Two of these members join each track frame of a 263 kg robot to its hull.

- Datum: the outer face of a bolting flange, 130 mm long and 70 mm high, with the member's axis through its middle.
- Four M10 screw ends stand up to 4 mm out of that face, at ±53 mm along the robot and ±22 mm in height.
- The track beam's side is 40 mm high, 34 mm of it flat between corners of 3 mm radius, centred on the same axis, and stands 59.6 mm from the datum.
- Wheels pass 45 mm below the axis and the belt 50 mm above it.
- Worst load on each, with the robot leaning on one track while it turns: 1.3 kN upward, 100 mm from the datum, and 0.8 kN sideways, 188 mm below the axis, both bending it the same way.
- 400 a year; wet cement.

This is a short, stubby cantilever, so welds and screw access matter as much as strength. I take 80 × 40 × 2 mm tube in S235, laid flat, sawn square to 59.6 mm and welded at both ends.

The 40 mm height matches the beam's side, so the weld runs all round. Along the top and bottom, which carry the bending, the tube's end meets the beam's rounded corners, so the weld there is no fillet: it must fill a groove that is 3 mm wide at the surface. The 80 mm width leaves 8 mm between the tube and the M10 screw ends, enough for a fillet. It also stays well clear of wheels and belt.

The loads add up to 1,300 × 0.100 + 800 × 0.188 = 280 N·m. The section modulus is about 6,500 mm³, so the stress is 43 MPa. If uneven ground puts the whole load on one of the pair, it doubles to 86 MPa, still well below the yield point of 235 MPa.

The part in CadQuery (millimetres):

```python
"""Outrigger: Z runs outward from the flange's outer face, X along the robot, and Y is the height."""

import cadquery as cq

T_BOX = 1.9
T_THICK = 9.53
WALL = 2  # of the tube
HULL_Y = 175
SIDE_Y = HULL_Y + T_BOX
TRACK_Y = 286
BEAM_W = 80
BEAM_H = 40
OUTRIGGER_LENGTH = TRACK_Y - BEAM_W / 2 - SIDE_Y - T_THICK


w = BEAM_W
h = BEAM_H
wall = WALL
length = OUTRIGGER_LENGTH

bore = (
    cq.Workplane("XY")
    .rect(w - 2 * wall, h - 2 * wall)
    .extrude(length)
    .edges("|Z")
    .fillet(0.5 * wall)
)

result = (
    cq.Workplane("XY")
    .rect(w, h)
    .extrude(length)
    .edges("|Z")
    .fillet(1.5 * wall)
    .cut(bore)
)
```
